This slide carries one finger of a two-jaw air gripper and is moved by a rising wedge. Datum: gripper centre on the guide floor, jaw closed; X outward, Z up. Sizes in mm.
- Guide: T-slot 24.5 x 12, neck 15, before anodising, ending at X 49.5; hard-anodised aluminium 7075-T6; greased, dry air. Travel 10 outward.
- Wedge hook: leans 39.8° inward from upright. Square to the ramp from the datum, its back is at 18.47, ledge 14.53, core 10.25; widths: hook 10.5, web 4.8, core 14. It rises 12. Centre lugs reach X 2.47.
- Cover: underside Z 21, to X 16.
- Finger: face at Z 23; M6 at X 23.5 and 43.5; 9.99 sleeves, 5 deep.
- Switch cam: 7.9 round, axis Z 3.5, head 6.4 wide reaching Z 7.6; M3 side screw at X 42. Switch face at X 44, Z -0.6, senses 1.5.
- Loads: 1,500 N upright; 100, 65 and 55 Nm about Y, X and Z.
- 1,600 a year.

The jaw slides under load and takes hook pressure, so it is 16MnCr5: milled soft, case-hardened, then ground on guide, pad, seats and ramps.

The foot is 24.42 x 11.92 mm and runs from X 2.8, clear of the lugs, to 49.35. Open, about 36.7 mm of it stays guided. 100 Nm then makes a 4.1 kN couple and peaks near 60 MPa on the soles.

A slanted T-slot takes the hook, so the wedge can push and pull. The wedge's core passes between two wings of the foot, 16 mm apart. The inner end is lowered to run 0.2 mm under the cover.

The finger pattern leaves only 0.85 mm of wall outside the outer sleeve seat. I accept that to keep the closed jaw inside its guide.

A pocket in the outer end holds the cam. A scoop in the sole keeps plain steel 1.8 mm above the switch, beyond its range. Sixteen small pockets in sole and shoulders hold grease.

The model, in FreeCAD:

```python
"""Jaw."""

from math import atan2, cos, degrees, radians, sin, tan

import FreeCAD as App
import Part
from FreeCAD import Vector


class Drilled:
    """A hole: its full diameter to depth, the angle of its point, and the chamfer at its mouth."""

    def __init__(self, d, depth, point=140, mouth=0.3):
        self.d, self.depth, self.point, self.mouth = d, depth, point, mouth


class Tapped:
    """A thread in a core hole."""

    def __init__(self, d, pitch, depth, core, mouth=0.2):
        self.d, self.pitch, self.depth, self.core, self.mouth = d, pitch, depth, core, mouth


UP = Vector(0, 0, 1)
DOWN = Vector(0, 0, -1)
FRONT = Vector(0, -1, 0)
OUTWARD = Vector(1, 0, 0)
JAW_STROKE = 10
PISTON_STROKE = 12
RAMP = degrees(atan2(JAW_STROKE, PISTON_STROKE))  # lean of the wedge's hooks from upright
HEIGHT = 53
FLOOR_Z, FOOT_WIDTH, FOOT_HEIGHT, NECK_WIDTH = 32, 24.5, 12, 15
GUIDE_WIDTH = 5
SWITCH_X = 44
PAD_GAP, PAD_LENGTH, PAD_Z = 33.3, 32.7, 55 - FLOOR_Z
PAD_START = PAD_GAP / 2
JAW_START, JAW_END = 0.5, PAD_START + PAD_LENGTH
FOOT_START = GUIDE_WIDTH / 2 + 0.3  # clear of the wedge's lugs
GUIDE_PLAY, NECK_PLAY = 0.08, 0.12  # before the aluminium guide is anodised
JAW_FOOT, JAW_NECK = FOOT_WIDTH - GUIDE_PLAY, NECK_WIDTH - NECK_PLAY
SOLE_Z, SHOULDER_Z = GUIDE_PLAY / 2, FOOT_HEIGHT - GUIDE_PLAY / 2
NOSE_Z = HEIGHT - FLOOR_Z - 0.2  # the part that runs under the cover
JAW_EDGE, JAW_CORNER = 0.4, 0.8
RELIEF_DEPTH, RELIEF_HEIGHT = 0.2, 2.6  # run-out for the grinding wheel
GREASE_D, GREASE_POINT, GREASE_X, GREASE_PITCH, GREASE_Y = 2.4, 120, 12, 8, 9.8  # grease pockets in sole and shoulders
GREASE_DEPTH = GREASE_D / 2 * tan(radians(90 - GREASE_POINT / 2))
GREASE_AT = [(GREASE_X + k * GREASE_PITCH, y) for y in (-GREASE_Y, GREASE_Y) for k in range(4)]
FINGER_X, FINGER_PITCH = 23.5, 20  # finger interface: two M6 with sleeves of 10
FINGER_SEAT = Drilled(10, 5, 180, 0.25)
FINGER_THREAD = Tapped(6, 1, 14, Drilled(5, 16), 0)
FINGER_AT = [Vector(FINGER_X + k * FINGER_PITCH, 0, PAD_Z) for k in (0, 1)]
RAMP_BACK, RAMP_LEDGE, RAMP_LIP, RAMP_LEAD = 18.5, 14.5, 10.5, 0.8
HOOK_SLOT, WEB_SLOT, CORE_SLOT = 11, 6, 16
RAMP_OUT = Vector(cos(radians(RAMP)), 0, sin(radians(RAMP)))  # square to the faces of the ramp
RAMP_ALONG = Vector(-sin(radians(RAMP)), 0, cos(radians(RAMP)))
CAM_Z, CAM_SLOT, CAM_SLOT_Z, CAM_SLOT_CORNER = 3.5, 6.5, 7.7, 2.5
CAM_BORE = Drilled(8, 22, 180)
SCOOP_WIDTH, SCOOP_Z = 10, 1.2  # keeps the sole away from the switch over the whole stroke
CAM_SCREW_X = 42  # clear of the body with the jaws open
CAM_THREAD = Tapped(3, 0.5, JAW_FOOT / 2 - 2, Drilled(2.5, JAW_FOOT / 2 - 1))


def face(points):
    """A flat face from its corners."""
    return Part.Face(Part.makePolygon([*points, points[0]]))


def diamond(centre, r, along):
    """A square bar that stands on its edge, from the centre of its end."""
    side = along.cross(UP).normalize() * r
    return face([centre + side, centre + UP * r, centre - side, centre - UP * r]).extrude(along)


def turned(*points):
    """A solid about Z from its half section, as (radius, z)."""
    return face([Vector(r, 0, z) for r, z in points]).revolve(Vector(0, 0, 0), UP, 360)


def seated(shape, place, facing):
    """A part whose Z axis looks out of a face, at its place."""
    return shape.transformed(App.Placement(place, App.Rotation(UP, facing)).toMatrix())


def hole(size, facing, *places):
    """The tools that sink a Drilled or Tapped hole into a face at each place."""
    core = size.core if isinstance(size, Tapped) else size
    r, c = size.d / 2, size.mouth
    mouth = [(0, 0), (r + c, 0), (r, -c)] if c else [(0, 0), (r, 0)]
    step = [(r, -size.depth), (core.d / 2, -size.depth)] if core is not size else []
    tip = core.depth + core.d / 2 * tan(radians(90 - core.point / 2))
    tool = turned(*mouth, *step, (core.d / 2, -core.depth), (0, -tip))
    return [seated(tool, place, facing) for place in places]


def clipped(x0, y0, x1, y1, corner):
    """The corners of a rectangle that are cut off at 45 degrees, clockwise."""
    return [(x0, y0 + corner), (x0, y1 - corner), (x0 + corner, y1), (x1 - corner, y1),
            (x1, y1 - corner), (x1, y0 + corner), (x1 - corner, y0), (x0 + corner, y0)]


def symmetric(*half):
    """An outline from its right half."""
    return [*half, *[(-u, v) for u, v in reversed(half)]]


def ramp_x(distance, z):
    """Where a face of the ramp passes at height z."""
    return (distance - z * sin(radians(RAMP))) / cos(radians(RAMP))


FOOT_PLAN = clipped(FOOT_START, -JAW_FOOT / 2, JAW_END, JAW_FOOT / 2, JAW_CORNER)


def neck_plan(start):
    """A jaw's neck from above, clockwise from the inner end."""
    neck = JAW_NECK / 2
    return [(start, -neck), (start, neck), *clipped(start, -neck, JAW_END, neck, JAW_EDGE)[3:7]]


foot, neck, e = JAW_FOOT / 2, JAW_NECK / 2, JAW_EDGE

# T section, with the edges that lead in the guide chamfered
jaw = face([Vector(x, y, SOLE_Z) for x, y in FOOT_PLAN]).extrude(UP * (SHOULDER_Z - SOLE_Z))
jaw = jaw.cut([diamond(Vector(0, y, z), e, Vector(JAW_END, 0, 0))
               for y in (-foot, foot) for z in (SOLE_Z, SHOULDER_Z)])
jaw = jaw.cut([diamond(Vector(x, -foot, z), e, Vector(0, 2 * foot, 0))
               for x, z in ((FOOT_START, SOLE_Z), (FOOT_START, SHOULDER_Z), (JAW_END, SOLE_Z))])
upper = face([Vector(x, y, SHOULDER_Z) for x, y in neck_plan(JAW_START)]).extrude(UP * (PAD_Z - SHOULDER_Z))
jaw = jaw.fuse(upper).removeSplitter()
jaw = jaw.cut([Part.makeBox(JAW_END, 2 * RELIEF_DEPTH, RELIEF_HEIGHT, Vector(0, y - RELIEF_DEPTH, SHOULDER_Z))
               for y in (-neck, neck)])
jaw = jaw.cut(Part.makeBox(PAD_GAP, NECK_WIDTH, PAD_Z, Vector(-PAD_GAP / 2, -NECK_WIDTH / 2, NOSE_Z)))
jaw = jaw.removeSplitter()
jaw = jaw.makeChamfer(e, [edge for edge in jaw.Edges if edge.CenterOfMass.z > PAD_Z - 0.01])

# Slanted T-slot for the wedge's hook, and room for its core between two wings
slot = symmetric((HOOK_SLOT / 2, RAMP_BACK), (HOOK_SLOT / 2, RAMP_LEDGE), (WEB_SLOT / 2, RAMP_LEDGE),
                 (WEB_SLOT / 2, RAMP_LIP), (CORE_SLOT / 2, RAMP_LIP), (CORE_SLOT / 2, 0))
jaw = jaw.cut(face([Vector(0, y, 0) + RAMP_OUT * distance - RAMP_ALONG * PAD_Z for y, distance in slot])
              .extrude(RAMP_ALONG * (2 * PAD_Z)))
jaw = jaw.cut(diamond(Vector(ramp_x(RAMP_BACK, NOSE_Z), -foot, NOSE_Z), RAMP_LEAD, Vector(0, 2 * foot, 0)))

# Grease pockets
pocket = turned((0, 0), (GREASE_D / 2, 0), (0, -GREASE_DEPTH))
jaw = jaw.cut([seated(pocket, Vector(x, y, z), facing)
               for x, y in GREASE_AT for z, facing in ((SOLE_Z, DOWN), (SHOULDER_Z, UP))])

# Finger holes
jaw = jaw.cut(hole(FINGER_SEAT, UP, *FINGER_AT))
jaw = jaw.cut(hole(FINGER_THREAD, UP, *FINGER_AT))

# Pocket for the switch cam, and the scoop over the switch
jaw = jaw.cut(hole(CAM_BORE, OUTWARD, Vector(JAW_END, 0, CAM_Z)))
cam_slot = Part.makeBox(2 * CAM_BORE.depth, CAM_SLOT, CAM_SLOT_Z,
                        Vector(JAW_END - CAM_BORE.depth, -CAM_SLOT / 2, 0))
cam_slot = cam_slot.makeFillet(CAM_SLOT_CORNER,
                               [edge for edge in cam_slot.Edges if abs(edge.Length - CAM_SLOT_Z) < 1e-6])
jaw = jaw.cut(cam_slot)
x0, x1, r = SWITCH_X - JAW_STROKE, SWITCH_X, SCOOP_WIDTH / 2
scoop = Part.Wire([
    Part.LineSegment(Vector(x0, -r, 0), Vector(x1, -r, 0)).toShape(),
    Part.Arc(Vector(x1, -r, 0), Vector(x1 + r, 0, 0), Vector(x1, r, 0)).toShape(),
    Part.LineSegment(Vector(x1, r, 0), Vector(x0, r, 0)).toShape(),
    Part.Arc(Vector(x0, r, 0), Vector(x0 - r, 0, 0), Vector(x0, -r, 0)).toShape(),
])
jaw = jaw.cut(Part.Face(scoop).extrude(UP * SCOOP_Z))
jaw = jaw.cut(hole(CAM_THREAD, FRONT, Vector(CAM_SCREW_X, -foot, CAM_Z)))

result = jaw.removeSplitter()
Part.show(result)
```
